An operator slides a painted housing into place under a greasing head. This part guides it there and holds it level.

Origin: centre of the housing's final place, on the table; x toward the operator, y along the push.
- Housing: 110 (x) x 200 (y), corners R10, flat underside 20 above the table, up to 5 kg. Its front side must rest at x = 55 without play. A tapered pin later centres it along y.
- It is set down with its centre at y = -220, then pushed home.
- Aluminium table: 128 x 240, centred. M6 threads at (±30, ±55). 8 mm dowels at (0, ±80), standing 10 high.
- Sensors rise from below at (0, -30) and (0, 98), 8 mm across. The second must see only a part that is home.
- Two clamps press down with 340 N each.
- Room: x from -90 to 64.
- 10 to 30 °C, grease. Ten a year.

Paint that slides over metal gets scratched, so I mill the nest from acetal, 136 x 460 x 30 mm, with a pocket 10 mm deep.

The loading bay is 122.8 mm wide, easy to hit with a 110 mm part. Its rear fence then closes by 12 mm to leave 0.8 mm of play. Two M8 threads through that fence take ball plungers, which push the housing onto the front fence. Above these threads only 1.8 mm of acetal remains, and 0.3 mm at the pocket's chamfered rim, so they are the weak spot. The plungers must have plastic balls: steel ones would scratch the paint that slides past them.

The bay overhangs the table. With 50 N at 100 mm from the table's edge, the 20 mm floor sags about 0.2 mm at its far end.

Acetal grows more than aluminium: 160 mm x 87 millionths x 20 K = 0.28 mm between the dowels. So one dowel has a round hole and the other a slot with 0.5 mm of freedom each way. The four screws sit on washers in 15 mm counterbores, below the sliding floor. A recess in the end wall clears the far sensor.

The part in CadQuery (millimetres):

```python
"""Nest."""

import cadquery as cq

CLEARANCE = {4: 4.5, 5: 5.5, 6: 6.6, 8: 9, 10: 11}  # ISO 273 medium
COUNTERBORE = {4: (8, 4.5), 5: (10, 5.5), 6: (11, 6.5), 8: (15, 9)}  # DIN 974
LEAD_IN = 0.5
PLAY = 0.04
DOWEL_FLOAT = 1  # the second dowel of a pair lies in a slot that is this much longer than wide


def pair(middle, pitch):
    return (middle - pitch / 2, middle + pitch / 2)


WORK = (110, 200, 88)
NEST = (136, 460, 30)
NEST_AT = (-6, -110)
NEST_DEPTH = 10
NEST_PLAY = 0.8
NEST_LEAD_IN = 1.5
BAY_END, BAY_FLARE, FLARE_YS, SENSOR_BAY = -330, 12, (-115, -80), (28, 12)
SENSOR_YS, NEST_DOWEL_YS = (-30, WORK[1] / 2 - 2), pair(0, 160)  # the far sensor is covered only when the part is home
NEST_FLOOR = NEST[2] - NEST_DEPTH
DOWEL_D = 8
DOWEL_SLOT_DEPTH = 11
PLUNGER_D = 8
PLUNGER_YS = pair(0, 80)
PLUNGER_Z = NEST_FLOOR + 4.2
NEST_REAR, FRONT_FENCE, REAR_FENCE = NEST_AT[0] - NEST[0] / 2, WORK[0] / 2, -WORK[0] / 2 - NEST_PLAY


def nest_pocket():
    x, y, flared = SENSOR_BAY[0] / 2, (WORK[1] + NEST_PLAY) / 2, REAR_FENCE - BAY_FLARE
    end = [(x, y), (x, y + SENSOR_BAY[1]), (-x, y + SENSOR_BAY[1]), (-x, y)]
    bay = [(REAR_FENCE, y), (REAR_FENCE, FLARE_YS[1]), (flared, FLARE_YS[0]), (flared, BAY_END), (FRONT_FENCE, BAY_END), (FRONT_FENCE, y)]

    def at_sensor_mouth(edge):
        c = edge.Center()
        return abs(abs(c.x) - x) < 0.01 and abs(c.y - y) < 0.01

    return (
        cq.Workplane("XY", origin=(0, 0, NEST_FLOOR))
        .polyline(end + bay).close()
        .extrude(NEST_DEPTH)
        .edges("|Z").filter(lambda e: not at_sensor_mouth(e)).fillet(9)
        .edges("|Z").filter(at_sensor_mouth).fillet(2)
    )


nest = (
    cq.Workplane("XY", origin=(*NEST_AT, 0))
    .rect(*NEST[:2])
    .extrude(NEST[2])
    .edges("|Z").fillet(4)
    .cut(nest_pocket())
)
nest = nest.newObject(nest.faces(">Z").val().innerWires()).edges().chamfer(NEST_LEAD_IN)

# screws, sensors and the round dowel hole, from the floor of the pocket
floor = cq.Workplane("XY", origin=(0, 0, NEST_FLOOR))
nest = (
    nest.copyWorkplane(floor)
    .rarray(60, 110, 2, 2).cboreHole(CLEARANCE[6], *COUNTERBORE[8])
    .copyWorkplane(floor)
    .pushPoints([(0, y) for y in SENSOR_YS]).hole(12)
    .copyWorkplane(floor)
    .pushPoints([(0, NEST_DOWEL_YS[1])]).cskHole(DOWEL_D, DOWEL_D + 2 * LEAD_IN, 90)
)

# spring plungers, through the rear fence
plungers = (
    cq.Workplane("YZ", origin=(NEST_REAR, 0, PLUNGER_Z))
    .pushPoints([(y, 0) for y in PLUNGER_YS])
    .circle(PLUNGER_D / 2)
    .extrude(REAR_FENCE - NEST_REAR)
)
nest = nest.cut(plungers)

# the acetal grows more than its table: the slot leaves its dowel free along the way to the other dowel
slot_y = NEST_DOWEL_YS[0]
dowel_slot = (
    cq.Workplane("XY", origin=(0, slot_y, 0))
    .slot2D(DOWEL_FLOAT + DOWEL_D + PLAY, DOWEL_D + PLAY, 90)
    .extrude(DOWEL_SLOT_DEPTH)
)
nest = (
    nest.cut(dowel_slot)
    .edges(cq.selectors.BoxSelector((-DOWEL_D, slot_y - DOWEL_D, -0.1), (DOWEL_D, slot_y + DOWEL_D, 0.1)))
    .chamfer(LEAD_IN)
)

result = nest
```
